- This plate closes a slot in a drone's belly and carries the pusher motor's speed controller.
- Datum: middle of the plate's front edge, outer face; y aft.
- Frame above it: plywood, 3 mm thick, with M3 tee nuts at x ±10 and y 5, 106, 193 and 280. The nuts' threads are 3.8 deep. Screws are M3 × 5 button heads, put in from outside.
- Controller: 72 g, body 29 × 68 mm, centred at y 46, standing on the inner face. Its cooling fins point outward, 22.4 wide, 58 long and 7 high, and must stand in the airstream.
- Foam recess round the plate: 40.2 wide, from y −3.1 to 288.1.
- Exposed to grass, dust and sun. 400 needed a year.

The controller needs its fins outside and its body inside, so the plate is a flat sheet with a window. I cut it by laser from 5052-H32 and anodise it. Aluminium also spreads heat from the controller's rim.

The window is 24 × 60 mm. It clears the fins by 0.8 at each side and 1 at each end, and leaves the body a seat 2.5 wide along the sides and 4 at the ends for bonding.

The plate is 34 × 285, inside its recess, with 4 mm corners. Strips 5 mm wide remain beside the window. I keep the sheet at 1 mm: the M3 × 5 screw then has 4 mm left, enough to fill the 3.8 mm nut. Eight 3.4 mm holes give the screws 0.2 of play all round, and 3.3 mm of metal remains beyond the end holes.

The model, in OpenSCAD:

```openscad
// Keel plate.

$fn = 96;

KEEL_W = 34;
KEEL_L = 285;
SHEET = 1;
KEEL_ESC_Y = 46;
KEEL_SCREW_X = 10;
KEEL_SCREW_Y = [5, 106, 193, 280];
KEEL_SCREWS = [for (y = KEEL_SCREW_Y, x = [-KEEL_SCREW_X, KEEL_SCREW_X]) [x, y]];
M3_CLEAR = 3.4;
eps = 0.01;

module rounded_rectangle(size, r) {
    offset(r = r)
        square([size[0] - 2 * r, size[1] - 2 * r], center = true);
}

module keel_outline() {
    translate([0, KEEL_L / 2])
        rounded_rectangle([KEEL_W, KEEL_L], 4);
}

difference() {
    linear_extrude(height = SHEET)
        keel_outline();

    translate([0, KEEL_ESC_Y, -eps])
        linear_extrude(height = SHEET + 2 * eps)
            rounded_rectangle([24, 60], 2);

    for (p = KEEL_SCREWS)
        translate([p[0], p[1], -eps])
            cylinder(h = SHEET + 2 * eps, d = M3_CLEAR);
}
```
